The top plate of a drone's centre body ties two folding hinges together, 35 mm above a matching lower plate; 40 are needed a year. From its centre, M3 screws meet the hinges at x ±48 and ±64, y ±16, eight pillars at (±52, ±80) and (±36, ±110), and two camera brackets at (-14, ±99) and (-14, ±114). Rotor lift squeezes the plate between the hinges with up to 340 N. A 92 x 64 mm circuit board centred at (0, -58) must lift out from above with two 6 mm leads that rise at x 1 and 10, y -110, and wiring between y 25 and 90 must stay within reach. A cover with a 12 mm push button at y -58, reaching in to x 56, comes down over the plate, and its rounded shoulders leave it 139 mm in x. Three ribs under its roof, 80 mm long in x at y 0 and ±94, rest on the plate and share the weight of a 2.4 kg battery.

The squeeze between the hinges sets the thickness. A strip 48 mm wide runs straight from one to the other. At 3 mm thick and 96 mm between the nearest screws, with a modulus near 8 GPa, it buckles at about 920 N even if its ends are free to turn; at 2 mm that falls to about 270 N, below the load. The middle rib bends the 3 mm strip little: even 45 N at its centre, the whole battery at full thrust, adds only some 22 MPa, against the 100 or so that the laminate bears.

Apart from the bands that hold the other screws and carry the outer ribs, the rest can be open. Two 94 x 67 mm windows flank the strip: one passes the board with at least 1 mm to spare all round, the other gives access to the wiring. A 32 x 28 mm window lets the battery leads lift out with the board, and a 14 mm wide notch in the edge clears the button as the cover comes down.

The part is flat, with holes and rounded windows only, so it is drilled and routed from phenolic laminate in one set-up. At 138 mm across the hinge lugs it fits inside the cover.

The model, in CadQuery:

```python
"""Upper deck."""

import cadquery as cq

M3_PLATE = 3.2
DECK = 3  # set by the squeeze between the hinges
HULL_X = 73
BOX_POST, TRAY_POST = (52, 80), (36, 110)  # deck standoffs
UPPER_X, UPPER_Y, UPPER_LUG = 60, 124, 69
UPPER_STRIP, UPPER_WINDOW = 48, (94, 67)  # the strip is the top chord between the hinges; one window passes the board, the other gives access to the wiring
END_PORT_X = 12
LEAD_PORT_Y = -110
BEZEL = (28, 17, 1)
BUTTON_DEPTH = 18
BUTTON_AT = (HULL_X + BEZEL[2], -58, 216)
HINGE_X = 102
CLEVIS_SCREWS = [(x, y) for x in (-54, -38) for y in (-16, 16)]
CHEEK_X = -14
HEAD_BLOCK_BOLTS = (99, 114)
SIDES = (1, -1)


def both_sides(half):
    """The points of an outline, and their images across the x axis."""
    return [*half, *[(x, -y) for x, y in reversed(half)]]


def four(x, y):
    return [(a * x, b * y) for a in SIDES for b in SIDES]


CLEVIS_HOLES = [(s * (HINGE_X + x), s * y) for s in SIDES for x, y in CLEVIS_SCREWS]
HEAD_BLOCK_HOLES = [(CHEEK_X, s * y) for s in SIDES for y in HEAD_BLOCK_BOLTS]
FRAME_HOLES = four(*BOX_POST) + four(*TRAY_POST) + CLEVIS_HOLES + HEAD_BLOCK_HOLES


def opening(x, y, length, width, radius):
    """A cutter with round corners, centred on a point of the deck."""
    return (
        cq.Workplane("XY")
        .box(length, width, DECK, centered=(True, True, False))
        .edges("|Z")
        .fillet(radius)
        .translate((x, y, 0))
    )


def make_upper_deck():
    quarter = [(UPPER_LUG, UPPER_STRIP / 2), (UPPER_X, 34), (UPPER_X, 96), (42, UPPER_Y)]
    deck = (
        cq.Workplane("XY")
        .polyline(both_sides(quarter + [(-x, y) for x, y in reversed(quarter)]))
        .close()
        .extrude(DECK)
        .edges("|Z")
        .fillet(4)
    )
    for s in SIDES:
        deck = deck.cut(opening(0, s * (UPPER_STRIP + UPPER_WINDOW[1]) / 2, *UPPER_WINDOW, 4))
    deck = deck.cut(opening(END_PORT_X + 1, LEAD_PORT_Y + 9, 32, 28, 4))  # the battery leads lift out with the board
    deck = deck.cut(opening(BUTTON_AT[0] - BUTTON_DEPTH / 2 - 1, BUTTON_AT[1], BUTTON_DEPTH, 14, 3))  # the stop button passes here as the housing comes down
    return (
        deck.faces(">Z")
        .workplane(origin=(0, 0, 0))
        .pushPoints(FRAME_HOLES)
        .hole(M3_PLATE)
    )


result = make_upper_deck()
```
